The whole load of an 800 kg glass lifter turns on this shaft. Distances are from the fixed yoke's glass-side face; "in" is away from the glass.

- Yoke bores: 40 mm to 12 mm in, 32 mm to 31 mm in, then 21 mm through to its front at 41 mm. A 3 mm washer and an M20 castle nut follow, with a 4 mm split pin 62 mm in.
- The turning hub fills the 48.9 mm on the glass side of the yoke, including the flanges of its two 40 mm plain bushes. It needs 0.2 mm of end play.
- A V-ring for a 60 mm diameter seals the hub's glass end.
- Pane upright: 7.85 kN across the shaft, 90 mm out on the glass side. Pane flat: the same force along it, toward the glass.
- The nut takes 150 N·m, and the shaft must be held meanwhile from the glass side.
- Nothing beyond 60 mm on the glass side.
- 200 a year.

The bending moment is greatest at the yoke's face: 7.85 kN × 90 mm = 707 N·m. On the 40 mm journal that is 113 MPa. If the shaft stepped down to 32 mm right there, it would see 220 MPa at a notch. The journal therefore runs 9 mm into the yoke before it steps down, with a 3 mm fillet. The fillet's thin end, 12 mm in, still governs. With the yoke bearing at its mouth and at the seat's end, 30 mm in, 707 × 18/30 = 424 N·m is left there. That is 132 MPa, or 211 MPa with the fillet's notch factor of about 1.6; the steel yields at 650 MPa or more.

The part is turned from hardened and tempered 42CrMo4. A 60 mm head, 8 mm thick, carries the hub when the pane lies flat and seats the V-ring. Head and yoke face stand 49.1 mm apart, which gives the 0.2 mm of play.

The 32 mm seat ends in a shoulder on the floor of the yoke's bore. The nut clamps that shoulder and not the hub, so tightening doesn't stop the rotation.

Two blind 8.2 mm holes in the head, 28 mm apart, take a face spanner. They lie in line with the split pin's hole, so the pin's direction can be set from behind.

The model, in FreeCAD:

```python
"""Spindle. z = 0 is the head's face toward the hub, 49.1 mm on the glass side of the yoke's face; z runs in, away from the glass.
Names that end in _H are depths from the glass, with the yoke's face at 80."""

import math
import FreeCAD as App
import Part
from FreeCAD import Vector

HUB_REAR_H = 33
JOURNAL_D, JOURNAL_END_H, SEAT_D, SEAT_END_H, SEAT_FILLET, SPINDLE_HEAD_D, SPINDLE_HEAD_T, SPINDLE_PLAY = 40, 89, 32, 111, 3, 60, 8, 0.2
BUSH_FLANGE_T = 2
SPINDLE_THREAD = 20
SPINDLE_END_H = 147
COTTER_H = 142
COTTER_D = 4
SPANNER_HOLE, SPANNER_DEPTH, SPANNER_PITCH = 8.2, 7.5, 28  # a face spanner with 8 mm pins holds the spindle's head while the nut is tightened
SPINDLE_REAR_H = HUB_REAR_H - BUSH_FLANGE_T - SPINDLE_PLAY / 2
SPANNER_HOLES = [(side * SPANNER_PITCH / 2, 0) for side in (1, -1)]  # in line with the split pin


def outline(*corners):
    """A polygon in the XZ plane, anticlockwise; a square corner's third number is its radius."""
    points = [Vector(c[0], 0, c[1]) for c in corners]
    edges = []
    last = points[0]
    for i in range(1, len(corners)):
        corner = points[i]
        if len(corners[i]) == 3:
            radius = corners[i][2]
            back = (points[i - 1] - corner).normalize() * radius
            ahead = (points[i + 1] - corner).normalize() * radius
            middle = corner + (back + ahead) * (1 - math.sqrt(0.5))
            edges.append(Part.LineSegment(last, corner + back).toShape())
            edges.append(Part.Arc(corner + back, middle, corner + ahead).toShape())
            last = corner + ahead
        else:
            edges.append(Part.LineSegment(last, corner).toShape())
            last = corner
    edges.append(Part.LineSegment(last, points[0]).toShape())
    return Part.Face(Part.Wire(edges))


def spindle_steps():
    """Its corners from the head on; a third number is a fillet. The journal goes on into the yoke, past the greatest moment."""
    journal, seat, end = (h - SPINDLE_REAR_H for h in (JOURNAL_END_H, SEAT_END_H, SPINDLE_END_H))
    head, run, fit, screw = SPINDLE_HEAD_D / 2, JOURNAL_D / 2 - 0.03, SEAT_D / 2 - 0.015, SPINDLE_THREAD / 2
    return [(head - 1, -SPINDLE_HEAD_T), (head, 1 - SPINDLE_HEAD_T), (head, 0), (run, 0, 2), (run, journal - 0.5), (run - 0.5, journal), (fit, journal, SEAT_FILLET), (fit, seat - 1), (fit - 1, seat), (screw, seat), (screw, end - 1.5), (screw - 1.5, end)]


steps = spindle_steps()
profile = outline((0, steps[0][1]), *steps, (0, steps[-1][1]))
spindle = profile.revolve(Vector(0, 0, 0), Vector(0, 0, 1), 360)
spindle = spindle.cut(Part.makeCylinder(COTTER_D / 2, 2 * SPINDLE_THREAD, Vector(-SPINDLE_THREAD, 0, COTTER_H - SPINDLE_REAR_H), Vector(1, 0, 0)))
for x, y in SPANNER_HOLES:
    spindle = spindle.cut(Part.makeCylinder(SPANNER_HOLE / 2, SPANNER_DEPTH, Vector(x, y, -SPINDLE_HEAD_T)))

result = spindle
Part.show(result)
```
